Solvent vapour from a vacuum concentrator freezes inside this vessel, which stands in a bath of cold ethanol.

Datum: the cushion it stands on, at the axis.

- Bath well 189 mm inside; the vessel goes in through a 182 mm ring.
- A foam cover holds it down, with its underside at 173 mm and a 56 mm hole in the middle.
- Two bent glass tubes, 13 mm with a 1.8 mm wall, join it: the outlet 18 mm to one side, at height 182; the inlet 18 mm off at a right angle to that, at height 218.
- Vapour must meet the cold wall before it can leave.
- Room for 500 mL of liquid below the inlet's mouth.
- 1 bar from outside, -55 °C in use, hot washing and autoclaving.
- The user must see how full it is on lifting it out.
- 300 a year.

Cold, hot washing and the wish to see the ice point to borosilicate 3.3, which expands little. At 300 a year it is worked from tube on a glass lathe and annealed, which asks for a round body and an even wall.

The body is 150 mm across and 173 mm high, with a 4 mm wall. It passes the ring easily and leaves nearly 20 mm of bath all round. Air pressure favours round ends: corners of 45 mm radius leave flat discs only 60 mm across. As a freely supported plate, such a disc sees about 1.2 × 0.1 × (30/4)² = 7 MPa. The tubes pierce the upper one and raise that, so the vessel must be proved under vacuum behind a screen.

The inlet dips to 70 mm above the base, while the outlet starts at the top. Vapour has to turn and climb past the cold wall. Below the inlet's mouth there is room for about 0.9 L.

The model, in OpenSCAD:

```openscad
// Trap flask.

$fn = 192;

WELL_H = 200;
COVER_BOTTOM = -25;
CUSHION_T = 3;
FLASK_R = 75;
FLASK_WALL = 4;
FLASK_ROUND = 45;
FLASK_Z = CUSHION_T - WELL_H - 1;
FLASK_H = COVER_BOTTOM - FLASK_Z;
NECK_D = 13;
NECK_WALL = 1.8;
NECK_OFF = 18;
NECK_BEND = 20;
NECK_RISE = 20;
DIP_Z = 70;
OUT_Z = 24;
IN_Z = 60;
eps = 0.01;

// [position, start, end]
FLASK_ARMS = [
    [[0, NECK_OFF], FLASK_H - FLASK_WALL, OUT_Z - NECK_BEND - NECK_RISE - FLASK_Z],
    [[-NECK_OFF, 0], DIP_Z, IN_Z - NECK_BEND - NECK_RISE - FLASK_Z]
];

module rod(d, z0, z1) {
    translate([0, 0, z0])
        cylinder(d = d, h = z1 - z0);
}

// Body of revolution from z0 to z1 with rounded outer corners.
module turned(r, z0, z1, corner) {
    rotate_extrude()
        intersection() {
            translate([0, z0])
                square([r, z1 - z0]);
            hull() {
                translate([0, z0])
                    square([r - corner, z1 - z0]);
                for (z = [z0 + corner, z1 - corner])
                    translate([r - corner, z])
                        circle(r = corner);
            }
        }
}

difference() {
    union() {
        difference() {
            turned(FLASK_R, 0, FLASK_H, FLASK_ROUND);
            turned(FLASK_R - FLASK_WALL, FLASK_WALL, FLASK_H - FLASK_WALL,
                   FLASK_ROUND - FLASK_WALL);
        }
        // outlet, and the inlet that dips into the cold
        for (arm = FLASK_ARMS)
            translate(arm[0])
                rod(NECK_D, arm[1], arm[2]);
    }
    for (arm = FLASK_ARMS)
        translate(arm[0])
            rod(NECK_D - 2 * NECK_WALL, arm[1] - eps, arm[2] + eps);
}
```
